The screw in a headgate's adjuster pushes outward with up to 29 kN while a hand crank turns it. This part takes that push through a needle bearing and passes it to the adjuster's flange.

Positions are from the flange's outer face:
- flange: 92 mm across, bore 32 mm, four 9 mm holes on a 76 mm circle. Screws M8 × 20 come through its 8 mm thickness from behind;
- screw: a 34 mm shoulder ends at 4 mm; beyond it the shank is 20 mm;
- bearing with washers: 35 mm outside, 20 mm bore, from 4 to 8 mm. It must never be clamped by the flange;
- a 28 mm shim on the shank starts at 15.5 mm and needs 0.5 mm of play.

Exposed to rain and dust; must come off for service. 300 a year.

The space ahead of the shim allows 15 mm, so the disc is 15 mm S355 plate, laser cut to 92 mm and zinc plated.

The recess is 35.4 mm wide and 8 mm deep. The bearing lies at its bottom, 4 mm away from the flange. A 4 mm recess would bring the bearing's rim against the flange, whose bore is only 32 mm, and tightening the screws would then clamp it.

That leaves a 7 mm floor under the bearing, with an estimated peak of 286 MPa, still to be proved by test. The bore is 20.2 mm, close to the shank, to keep dirt out.

The four holes are tapped M8, so no nuts stand in the crank's way. The screws engage 12 mm, one and a half diameters. Each carries 7.3 kN, or 198 MPa in the thread.

CAD program (FreeCAD, mm):

```python
"""Cover."""

import FreeCAD as App
import Part
from FreeCAD import Vector

PLAY = 0.4
FLANGE_AT = 116
FLANGE_D = 92
FLANGE_T = 8
FLANGE_PCD = 76
FLANGE_BOLT = 8
COVER_T = 15
THRUST_D = 35
THRUST_T = 4
ABUTMENT_T = 3
ABUTMENT_GAP = 1
SCREW_SHANK_D = 20
COVER_AT = FLANGE_AT + FLANGE_T
ABUTMENT_AT = COVER_AT + ABUTMENT_GAP
THRUST_AT = ABUTMENT_AT + ABUTMENT_T
THRUST_RECESS = THRUST_AT + THRUST_T - COVER_AT

cover = Part.makeCylinder(FLANGE_D / 2, COVER_T)

bolt = Part.makeCylinder(FLANGE_BOLT / 2, COVER_T, Vector(FLANGE_PCD / 2, 0, 0))
for angle in (45, 135, 225, 315):
    cover = cover.cut(bolt.rotated(Vector(0, 0, 0), Vector(0, 0, 1), angle))

cover = cover.cut(Part.makeCylinder((SCREW_SHANK_D + PLAY / 2) / 2, COVER_T))
cover = cover.cut(Part.makeCylinder((THRUST_D + PLAY) / 2, THRUST_RECESS))

result = cover
Part.show(result)
```
